Each wheel of a single-axle trailer needs a spindle; we build 120 trailers a year, so 240. Let the face that the hub's inner bearing stands against be zero, and measure outward.

- Hub: two 6204 bearings, 20 mm bore, from 0 to 14 and from 42 to 56 mm, with a loose spacer between them. A 3 mm washer and an M16 locknut, 19.6 mm high, hold them from outside.
- Wheel: the tyre's middle is at 44 mm.
- Axle: an S355 tube of 25 mm with a 2 mm wall, ending at −12 mm. The spindle is joined to it for good.
- Frame plate: 3 mm thick, welded round the tube at −42 mm.

With the casualty lying well back each wheel carries 535 N, and jolts reach 3 g, so 1,605 N. Mud and water are usual.

The weak places lie inboard of the hub. At the frame plate the lever is 86 mm, so a jolt gives 138 Nm. The axle tube alone bears 179 MPa there, at a weld. That is half of the 355 MPa at which it yields, and at the usual fatigue class for such a weld, 71 MPa for 2 million swings, it stands about 125,000 of these jolts. I run the plug 45 mm into the tube, past the plate, but it can't be counted on for a share: over that length the tube bends only 0.06 mm away from it, and the gap round it is 0.15 mm. It is there to hold the wheel up for a while if the tube cracks.

The plug is 20.7 mm, a loose fit in the 21 mm bore, and is welded at the tube's end. Just there the weld carries everything: 1,605 N × 56 mm = 90 Nm, or 117 MPa in the tube's wall, so it must go through the full 2 mm.

A 12 mm collar of the tube's own diameter gives the inner bearing its shoulder and keeps the weld away from it. The corner at that shoulder has a radius of 0.8 mm, which the bearing's own 1 mm corner clears. There 1,605 N × 44 mm = 71 Nm puts 90 MPa into the journal. A sharp corner would raise that about threefold, to 270 MPa; the radius keeps it to about twice, 180 MPa, which is half of the yield point. The 19.99 mm journal ends at 55.5 mm, half a millimetre inside the outer bearing, so the nut clamps the bearings and not the spindle. The thread ends at 82 mm, 3 mm beyond the nut.

It is turned from S355 bar, which is strong enough and welds well.

The part in CadQuery (millimetres):

```python
"""Spindle. Its origin is the shoulder that the hub's inner bearing stands on."""

import cadquery as cq

WHEEL_BEARING = (20, 47, 14, 28.6)  # 6204: bore, outside, width, inner ring
HUB_L = 56
TRAILER_AXLE_D = 25
AXLE_WALL = 2
SPINDLE_PLUG, SPINDLE_COLLAR, SPINDLE_THREAD = 45, 12, 26

JOURNAL_D = WHEEL_BEARING[0] - 0.01
SPINDLE_SHOULDER, SPINDLE_END, PLUG_R = HUB_L - 0.5, HUB_L + SPINDLE_THREAD, TRAILER_AXLE_D / 2 - AXLE_WALL - 0.15
SPINDLE = [(6.5, SPINDLE_END), (8, SPINDLE_END - 1.5), (8, SPINDLE_SHOULDER), (JOURNAL_D / 2 - 0.8, SPINDLE_SHOULDER), (JOURNAL_D / 2, SPINDLE_SHOULDER - 0.8), (JOURNAL_D / 2, 0), (TRAILER_AXLE_D / 2, 0)]
SPINDLE_TAIL = [(PLUG_R - 1, -SPINDLE_COLLAR - SPINDLE_PLUG), (PLUG_R, 1 - SPINDLE_COLLAR - SPINDLE_PLUG), (PLUG_R, -SPINDLE_COLLAR), (TRAILER_AXLE_D / 2, -SPINDLE_COLLAR)]
SPINDLE_RELIEF = (13.2, 3.15)
SPINDLE_FILLET = 0.8  # at the shoulder; the 6204's own corner is 1

relief = (
    cq.Workplane("XY", origin=(0, 0, SPINDLE_SHOULDER))
    .circle(JOURNAL_D / 2)
    .circle(SPINDLE_RELIEF[0] / 2)
    .extrude(SPINDLE_RELIEF[1])
)

result = (
    cq.Workplane("XZ")
    .polyline([(0, SPINDLE_END), *SPINDLE, *reversed(SPINDLE_TAIL), (0, SPINDLE_TAIL[0][1])])
    .close()
    .revolve(360, (0, 0), (0, 1))
    .edges("%CIRCLE")
    .filter(lambda e: abs(e.Center().z) < 0.01 and e.radius() < PLUG_R)
    .fillet(SPINDLE_FILLET)
    .cut(relief)
)
```
